Sixty times a year a pedal robot needs the small wheel that turns its accelerator lever's shaft. It meshes with a 65-tooth gear of module 1.25 and 20°, 67.5 mm away, which can deliver 35 Nm. It sits on a 15 mm shaft with a 4 mm parallel key and is clamped endwise between the inner races of two 15 × 28 × 7 mm bearings, 11 mm apart; the outer races begin at 24.4 mm diameter. From the front race, the mesh runs from 1 to 9 mm. It works in grease, swings to and fro, and must always be assembled at the same angle to its mate.

With 65 teeth on the mate, 67.5 mm leaves 2 × 67.5 / 1.25 − 65 = 43 teeth here. The shaft gets at most 35 × 43/65 = 23 Nm. The 860 N on the teeth gives 860 / (8 × 1.25 × 0.40) = 215 MPa at the root, so the steel is 42CrMo4, induction-hardened on the teeth.

The hub doubles as the spacer between the bearings. It is 11 mm long, and at 22 mm across it presses on the inner races and clears the outer ones. The teeth start 1 mm from its front end and stop 2 mm from its rear end, so they don't rub on the bearings.

The blank is turned, broached right through for the key and hobbed, and its bore is ground after hardening. A 2 mm dot on the rear face, 6 mm inside the pitch circle, shows the fitter which tooth goes where.

CAD program (FreeCAD, mm):

```python
"""Pinion."""

import FreeCAD as App
import Part
from FreeCAD import Vector
from math import acos, cos, degrees, pi, radians, sin, tan

LEAD_IN = 0.5
KEY_W = 4
KEY_HUB = 1.8
MODULE = 1.25
PINION_TEETH = 43
BACKLASH = 0.1
SPLIT_Y = 14
GEAR_BEARING = (20, 32, 7)
PINION_BEARING = (15, 28, 7)
BEARING_Y, TEETH_Y, TEETH_W = -4, 4, 8
TIMING_DOT, TIMING_IN = (2, 1), 6  # a dot inside each pitch circle: the gears are meshed dot to dot


def polar(r, angle):
    return Vector(r * cos(radians(angle)), r * sin(radians(angle)), 0)


def gear_outline(teeth):
    """Involute teeth of 20 degrees, the first one on +x."""
    pitch_r = MODULE * teeth / 2
    base_r, root_r, tip_r = pitch_r * cos(radians(20)), pitch_r - 1.25 * MODULE, pitch_r + MODULE
    involute = lambda r: tan(acos(base_r / r)) - acos(base_r / r)
    half = lambda r: degrees((pi * MODULE / 2 - BACKLASH) / (2 * pitch_r) + involute(pitch_r) - involute(r))
    edges = []
    for k in range(teeth):
        mid = 360 * k / teeth
        up = [polar(r, mid - half(r)) for r in (root_r, pitch_r, tip_r)]
        down = [polar(r, mid + half(r)) for r in (tip_r, pitch_r, root_r)]
        following = polar(root_r, mid + 360 / teeth - half(root_r))
        edges += [Part.Arc(*up).toShape(), Part.LineSegment(up[2], down[0]).toShape(),
                  Part.Arc(*down).toShape(), Part.LineSegment(down[2], following).toShape()]
    return Part.Face(Part.Wire(edges))


def drilled(place, d, depth):
    return Part.makeCylinder(d / 2, depth, place - Vector(0, 0, depth))


def seat(d, depth):
    """A bore with a lead-in."""
    bore = Part.makeCylinder(d / 2, depth)
    return bore.fuse(Part.makeCone(d / 2 + LEAD_IN, d / 2, LEAD_IN))


def keyway(d, z0, z1):
    return Part.makeBox(d / 2 + KEY_HUB, KEY_W, z1 - z0, Vector(0, -KEY_W / 2, z0))


SHOULDER_Y = BEARING_Y + GEAR_BEARING[2]

length = SPLIT_Y - SHOULDER_Y
part = gear_outline(PINION_TEETH).extrude(Vector(0, 0, TEETH_W))
part.translate(Vector(0, 0, TEETH_Y - SHOULDER_Y))
part = part.fuse(Part.makeCylinder(22 / 2, length)).removeSplitter()
part = part.cut(seat(PINION_BEARING[0], length))
part = part.cut(keyway(PINION_BEARING[0], 0, length))
dot = Vector(TIMING_IN - MODULE * PINION_TEETH / 2, 0, TEETH_Y + TEETH_W - SHOULDER_Y)
part = part.cut(drilled(dot, *TIMING_DOT))

result = part.removeSplitter()
Part.show(result)
```
